- Joins the eye of an electric cylinder to a welded fork, in five places on a levelling robot.
- Fork: two 8 mm cheeks, 30 mm apart inside and 46 mm over their outer faces. Welding shifts that width by up to 1.1 mm. Both holes are reamed to 12 mm.
- Eye: 28 mm wide, bore 12.1 mm, swings a few tens of degrees.
- Worst load: 7 kN across the pin, in either direction.
- The pin must turn in the eye and not in the fork, whose holes can't be renewed.
- Some forks are reached only through 24 mm openings in line with the pin.
- It must come out on site with hand tools, after years of slurry and washing.
- Needed: 1,000 a year.

Bending decides the material. With 3.5 kN at each cheek, the pin sees 3,500 N × (19 − 7) mm = 42 N m, or 250 MPa at 11.95 mm diameter. Mild steel yields at 235 MPa, so the pin is 42CrMo4, turned from bar and zinc-plated.

The head is 20 mm across and passes the 24 mm openings. Under it, a knurled seat 6.5 mm long and slightly over 12 mm grips the near cheek, so the pin can't turn there. The shank beyond is 0.05 mm under size and slides through eye and far cheek. A drift on the far end frees it.

A circlip groove starts 47.8 mm from the head. Over a nominal fork that leaves room for a 1.5 mm shim and 0.3 mm of float; thinner or thicker shims take up the welding scatter. Nearly 4 mm of steel stands beyond the groove.

The part in build123d (millimetres):

```python
"""Cylinder pin."""

from build123d import *

LUG = 8
CENTRE_HOLE = (3.7, 3.2)  # 60 degrees, across and deep
PLAY = 0.05
ROCK_BOSS_L = 80
BOSS_L = 46
BUSH_FLANGE = 1.5
FORK_GAP, ROCK_GAP = BOSS_L + 2 * BUSH_FLANGE + 1, ROCK_BOSS_L + 2 * BUSH_FLANGE + 1
EYE_PIN = 12
EYE_GAP = 30


def half_section(*corners):
    """Half the section of a round piece about z, from corners (diameter, z) or (diameter, z, chamfer)."""
    spots, points = [Vector(c[0] / 2, c[1]) for c in corners], []
    for k, (corner, spot) in enumerate(zip(corners, spots)):
        beside = (spots[k - 1], spots[(k + 1) % len(spots)])
        points += [spot + (other - spot).normalized() * corner[2] for other in beside] if len(corner) > 2 else [spot]
    with BuildSketch(Plane.XZ) as section:
        Polygon(*points, align=None)
    return section.sketch


CIRCLIP = {20: (19, 1.3, 1.2), 12: (11.5, 1.1, 1)}  # DIN 471: groove diameter, groove width, ring thickness
PIN_TIP, PIN_HEAD_T, PIN_HEAD_OVER, PIN_SEAT_L, PIN_SEAT_OVER = 5, 5, 8, 6.5, 0.02
SHIM_T = 1.5  # for a fork of nominal width; welded forks stray by 1.1, and get the shim from 0.3 to 2.5 that suits
PIN_FLOAT = SHIM_T + 0.3


def centred(end, inward):
    """Corners of the centre hole in an end face."""
    return [(CENTRE_HOLE[0], end), (0, end + inward * CENTRE_HOLE[1])]


PIVOT_GRIP, ROCK_GRIP, EYE_GRIP = [gap + 2 * LUG for gap in (FORK_GAP, ROCK_GAP, EYE_GAP)]
d = EYE_PIN
grip = EYE_GRIP
knurled = True

groove, width, _ = CIRCLIP[d]
clip, shank = -grip - PIN_FLOAT, d - PLAY
neck = [(d + PIN_SEAT_OVER, 0), (d + PIN_SEAT_OVER, -PIN_SEAT_L), (shank, -PIN_SEAT_L - 1)] if knurled else [(shank, 0)]
with BuildPart() as pin:
    revolve(half_section((0, PIN_HEAD_T), (d + PIN_HEAD_OVER, PIN_HEAD_T, 1), (d + PIN_HEAD_OVER, 0), *neck, (shank, clip), (groove, clip), (groove, clip - width),
                         (shank, clip - width), (shank, clip - PIN_TIP, 1), *centred(clip - PIN_TIP, 1)), Axis.Z)

result = pin.part
```
